- Frame and double air cylinder of a pneumatic rotary table; 10,000 a year; indoors, oil mist.
- Datum: base centre; z up, y lengthwise.
- Pistons: 86 mm long, 34.8 mm stroke, 0.6 MPa, in 25 mm bores at x ±20, z 22.
- Pinion: 25.5 mm across, z 10 to 36.2; 39 mm collar above.
- Bearings: 55 x 10 mm from z 38 on a 0.2 mm shim, taking 451 N; 26 x 5 mm from z 4, entering from above.
- Top at z 46: six M4 on radius 33.5 at 45, 90, 135, 225, 270, 315 degrees; M8 at (±25, ±50); 5 mm dowel at radius 45, 135 degrees.
- Machine bolts at y ±50: M10 from above, M12 from below. Base: 26 H9 centring, 5 mm dowel at y 33.
- Ends (x, z): M6 at (±14, 38.8), (±32, 7.2); 3 mm pins at (±24.5, 4); air through at (±32.5, 37.5).
- Side switches: 4 mm, z 14.5 and 29.5.

Bores, air passages and switch grooves all run lengthwise, so one extruded section in 6063-T6 gives them together. It is sawn to 121 mm, which is the 86 mm piston plus 34.8 mm of stroke. The bores are then bored and honed for the seals, and the body is anodised.

Between the bores, 18 mm of full M12 thread leaves a wall of sqrt(14² + 4²) - 12.5 = 2.06 mm, and 1.57 mm where the tap runs out. The M8 holes on top stand over the bores, so they get 7 mm of full thread and flat floors, 0.85 mm clear.

The lower bearing has to come from above. The gear room is therefore 27 mm wide, and the 26 mm bearing drops through it onto a 24 mm lip. Each bore has a lead-in at both ends for the seals. Air goes through 4 mm galleries in the upper corners, clear of bores and grooves.

CAD program (CadQuery, mm):

```python
"""Body."""

import math
import cadquery as cq

WIDTH, HEIGHT, LENGTH, COVER_T = 80, 46, 152, 15.5
END_Y = LENGTH / 2 - COVER_T
BORE_D, BORE_X, BORE_Z = 25, 20, 22  # the bores stand far enough apart to leave a wall each side of the mounting threads
BORE_LEAD = 0.4  # 30 degree lead-in for the seals, which go in heel first
GALLERY_D, GALLERY_X, GALLERY_Z = 4, 32.5, 37.5  # air to the far cover
GROOVE_D, GROOVE_MOUTH, GROOVE_X, GROOVE_ZS = 4.2, 3, 37.5, (14.5, 29.5)  # for 4 mm round magnetic switches
FLUTES, FLUTE_DEPTH = ((19, 25), (34.5, 42)), 1  # shallow bands along each side
BASE_FLUTE, BASE_FLUTE_DEPTH = (15, 33.5), 0.5  # a shallow band along the base under each bore
END_CHAMFER = 0.4  # the seam between the body and each cover
MOUNT_Y, MOUNT_D, MOUNT_CBORE_D, MOUNT_CBORE_DEPTH = 50, 10.5, 18, 10.5  # for M10 socket screws from above
BASE_THREAD, BASE_THREAD_DEPTH = 12, 18  # the same holes from below
TOP_HOLE_X, TOOL_THREAD = 25, 8
TOP_THREAD_DEPTH = 7
TOP_TAP_ROOM = 1.5  # pitches under the tap in these holes, which keeps their floors clear of the bores
SLOT_W, SLOT_PLAY, SLOT_DEPTH = 5, 2, 5.5  # oblong holes for 5 mm dowels
TOP_SLOT_R, TOP_SLOT_ANGLE, BASE_SLOT_R = 45, 135, 33
EDGE, LEAD, TAP_SINK = 0.3, 0.5, 0.2  # broken edges, lead-in chamfers, and the countersink where a gasket lies close
PITCH = {2: 0.4, 4: 0.7, 5: 0.8, 6: 1, 8: 1.25, 12: 1.75, 14: 1.5}
TAP_DRILL = {2: 1.6, 4: 3.3, 5: 4.2, 6: 5, 8: 6.8, 14: 12.5}
DRILL_POINT = 140
TAP_LEAD, TAP_ROOM = 1.5, 1.6  # pitches: a bottoming tap goes this far past the full thread, and the drill this far past the tap
TOP_BEARING, TOP_BEARING_Z = (35, 55, 10, 41), 38  # 6907, which locates the table both ways
LOW_BEARING, LOW_BEARING_Z = (17, 26, 5, 19.9), 4  # 6803, in which the pinion floats
SHIM_T = 0.2
TOP_SEAT_Z = TOP_BEARING_Z - SHIM_T
RELIEF_D, RELIEF_Z = 49, 35.7  # clears the shields and the flange's collar
TOP_SEAT_D, LOW_SEAT_D = TOP_BEARING[1] + 0.02, LOW_BEARING[1] - 0.01  # H7 and N7 once anodised
GEAR_ROOM_D, LIP_D = 27, 24  # the lower bearing drops through the gear room, and is pressed down onto a lip
CENTRING_D, CENTRING_DEPTH = 26.02, 3  # 26 H9 centring bore in the base
DOWEL_D = 3
DOWEL_L = 8
DOWEL_TIGHT = DOWEL_D - 0.02
DOWEL_DRILL = 2.8
REAM_ROOM = 0.8
RING_SCREW = 4
RING_SCREW_R = 33.5
RING_SCREW_ANGLES = (45, 90, 135, 225, 270, 315)  # none stands over a gallery
RING_THREAD_DEPTH = 8
COVER_SCREWS = [(side * x, z) for x, z in ((14, 38.8), (32, 7.2)) for side in (-1, 1)]
COVER_SCREW = 6
COVER_THREAD_DEPTH = 12.5
COVER_PIN_X = 24.5
COVER_PIN_Z = 4


def tan(degrees):
    return math.tan(math.radians(degrees))


def polar(r, degrees):
    return r * math.cos(math.radians(degrees)), r * math.sin(math.radians(degrees))


def both(x, y):
    """A place and its mirror image across x = 0."""
    return [(-x, y), (x, y)]


BORES = both(BORE_X, BORE_Z)
GALLERIES = both(GALLERY_X, GALLERY_Z)
COVER_PINS = both(COVER_PIN_X, COVER_PIN_Z)
MOUNT_HOLES = [(0, -MOUNT_Y), (0, MOUNT_Y)]
TOP_HOLES = both(TOP_HOLE_X, -MOUNT_Y) + both(TOP_HOLE_X, MOUNT_Y)
RING_SCREWS = [polar(RING_SCREW_R, a) for a in RING_SCREW_ANGLES]


def turned(profile):
    """The solid that a list of (radius, z) sweeps about z."""
    return cq.Workplane("XZ").polyline(profile).close().revolve(360, (0, 0, 0), (0, 1, 0))


def blind_hole(d, depth, drill, drill_depth, mouth, flat=False):
    """A hole down from z = 0: countersunk to mouth, d wide to depth, and drilled on to a point or a flat floor."""
    sink, point = (mouth - d) / 2, 0 if flat else drill / 2 / tan(DRILL_POINT / 2)
    step = [(d / 2, -depth), (drill / 2, -depth)] if d > drill else []
    return turned([(0, 0), (mouth / 2, 0), (d / 2, -sink), *step, (drill / 2, -drill_depth), (0, -drill_depth - point)])


def tap_depth(pitch, depth):
    return depth + TAP_LEAD * pitch


def drill_depth(pitch, depth, room=TAP_ROOM):
    return tap_depth(pitch, depth) + room * pitch


def tapped_hole(thread, depth, sink=LEAD, flat=False, room=TAP_ROOM):
    pitch = PITCH[thread]
    return blind_hole(thread, tap_depth(pitch, depth), TAP_DRILL[thread], drill_depth(pitch, depth, room), thread + 2 * sink, flat)


def dowel_hole(d, depth):
    return blind_hole(d, depth, DOWEL_DRILL, depth + REAM_ROOM, DOWEL_D + 2 * EDGE)


def pin_slot(plane, r, angle):
    """An oblong dowel hole that starts at radius r and runs outward."""
    return plane.pushPoints([polar(r + SLOT_PLAY / 2, angle)]).slot2D(SLOT_PLAY + SLOT_W, SLOT_W, angle)


def placed(plane, places, tool):
    """Copies of a tool at places on a workplane."""
    return plane.pushPoints(places).eachpoint(lambda loc: tool.val().moved(loc), True)


def body_section():
    """The extruded section: two bores, two galleries, two switch grooves and two flutes a side, and two flutes in the base."""
    section = cq.Sketch().push([(0, HEIGHT / 2)]).rect(WIDTH, HEIGHT).reset().vertices().fillet(LEAD).reset()
    section.push(BORES).circle(BORE_D / 2, mode="s").reset()
    section.push(GALLERIES).circle(GALLERY_D / 2, mode="s").reset()
    for z in GROOVE_ZS:
        section.push(both(GROOVE_X, z)).circle(GROOVE_D / 2, mode="s").reset()
        section.push(both(WIDTH / 2, z)).rect(WIDTH - 2 * GROOVE_X, GROOVE_MOUTH, mode="s").reset()
    for low, high in FLUTES:
        for side in (-1, 1):
            section.push([(side * (WIDTH - FLUTE_DEPTH) / 2, (low + high) / 2)])
            section.trapezoid(high - low, FLUTE_DEPTH, 45, angle=side * 90, mode="s").reset()
    section.push(both(sum(BASE_FLUTE) / 2, BASE_FLUTE_DEPTH / 2))
    section.trapezoid(BASE_FLUTE[1] - BASE_FLUTE[0], BASE_FLUTE_DEPTH, 45, mode="s").reset()
    return section


top, base = cq.Workplane("XY", origin=(0, 0, HEIGHT)), cq.Workplane("XY")
ends = [cq.Workplane(cq.Plane((0, side * END_Y, 0), (-side, 0, 0), (0, side, 0))) for side in (-1, 1)]
seat_r, room_r, low_r, centring_r = TOP_SEAT_D / 2, GEAR_ROOM_D / 2, LOW_SEAT_D / 2, CENTRING_D / 2
low_top = LOW_BEARING_Z + LOW_BEARING[2]
gear_room = turned([(0, 0), (centring_r + LEAD, 0), (centring_r, LEAD), (centring_r, CENTRING_DEPTH), (LIP_D / 2, CENTRING_DEPTH), (LIP_D / 2, LOW_BEARING_Z),
                    (low_r, LOW_BEARING_Z), (low_r, low_top), (room_r, low_top + LEAD), (room_r, RELIEF_Z), (RELIEF_D / 2, RELIEF_Z),
                    (RELIEF_D / 2, TOP_SEAT_Z), (seat_r, TOP_SEAT_Z), (seat_r, HEIGHT - LEAD), (seat_r + LEAD, HEIGHT), (0, HEIGHT)])
floor, tapped = HEIGHT - MOUNT_CBORE_DEPTH, tap_depth(PITCH[BASE_THREAD], BASE_THREAD_DEPTH)
mount_hole = turned([(0, 0), (BASE_THREAD / 2 + LEAD, 0), (BASE_THREAD / 2, LEAD), (BASE_THREAD / 2, tapped), (MOUNT_D / 2, tapped),
                     (MOUNT_D / 2, floor), (MOUNT_CBORE_D / 2, floor), (MOUNT_CBORE_D / 2, HEIGHT - EDGE), (MOUNT_CBORE_D / 2 + EDGE, HEIGHT), (0, HEIGHT)])
bore_lead = turned([(0, 0), (BORE_D / 2 + BORE_LEAD, 0), (BORE_D / 2 - BORE_LEAD, -2 * BORE_LEAD / tan(30)), (0, -2 * BORE_LEAD / tan(30))])
top_hole, ring_hole = tapped_hole(TOOL_THREAD, TOP_THREAD_DEPTH, flat=True, room=TOP_TAP_ROOM), tapped_hole(RING_SCREW, RING_THREAD_DEPTH, EDGE)
cover_hole, pin_hole = tapped_hole(COVER_SCREW, COVER_THREAD_DEPTH, TAP_SINK), dowel_hole(DOWEL_TIGHT, DOWEL_L / 2)

body = (
    cq.Workplane("XY")
    .box(WIDTH, 2 * END_Y, HEIGHT, centered=(True, True, False))
    .faces("|Y").edges().chamfer(END_CHAMFER)
    .intersect(cq.Workplane("XZ").placeSketch(body_section()).extrude(END_Y, both=True))
    .cut(gear_room)
    .cut(placed(base, MOUNT_HOLES, mount_hole))
    .cut(placed(top, TOP_HOLES, top_hole))
    .cut(placed(top, RING_SCREWS, ring_hole))
)
for end in ends:
    body = (
        body.cut(placed(end, BORES, bore_lead))
        .cut(placed(end, COVER_SCREWS, cover_hole))
        .cut(placed(end, COVER_PINS, pin_hole))
    )
body = body.cut(pin_slot(top, TOP_SLOT_R, TOP_SLOT_ANGLE).extrude(-SLOT_DEPTH))
body = body.cut(pin_slot(base, BASE_SLOT_R, 90).extrude(SLOT_DEPTH))

result = body
```
